An oven's rack runners come as a ladder of five on each side, and each ladder hangs on two upright posts. You are to design the post.

Measure from the lower of two 3.2 mm holes in the 1 mm oven wall; the upper one is 280 mm above it. Tapping screws 4.2 x 9.5, with 8 mm heads, go in from inside the oven. The runners are stainless channels, 20 mm high, centred 32, 86, 140, 194 and 248 mm up. Their backs must stand 4 mm off the wall.

With a loaded rack drawn fully out, the front post takes about 90 N downward; two racks may be out at once. It gets as hot as the oven, 350 °C at worst, and is washed with it. Four per oven make 12,000 a year.

A plain flat bar does this job: stainless 304, 12 x 4 mm, sawn to 300 mm and drilled twice. The 4 mm thickness sets the runners off the wall by itself, with no folds or spacers, and the same steel as the runners lets them be resistance-welded to it.

The 4.5 mm holes are 280 mm apart, with 10 mm of bar beyond each. The screw heads lie clear of the lowest and highest runners, whose edges are 22 mm from the hole centres. Through 4 mm of bar and 1 mm of wall, the 9.5 mm screws still reach 4.5 mm beyond the wall, enough for their tapered tips.

Two racks out put 180 N on the post, 90 N a screw. The bar is tumbled, so no sawn edge is left to cut a hand that cleans the oven.

CAD program (OpenSCAD, mm):

```openscad
// Guide post.

$fn = 96;

POST_W = 12;
POST_T = 4;
POST_Z = [296, 576];

PITCH = POST_Z[1] - POST_Z[0];

HOLE_D = 4.5;
eps = 0.01;

difference() {
    translate([-POST_W / 2, -10, 0])
        cube([POST_W, PITCH + 20, POST_T]);

    for (y = [0, PITCH])
        translate([0, y, -eps])
            cylinder(d = HOLE_D, h = POST_T + 2 * eps);
}
```
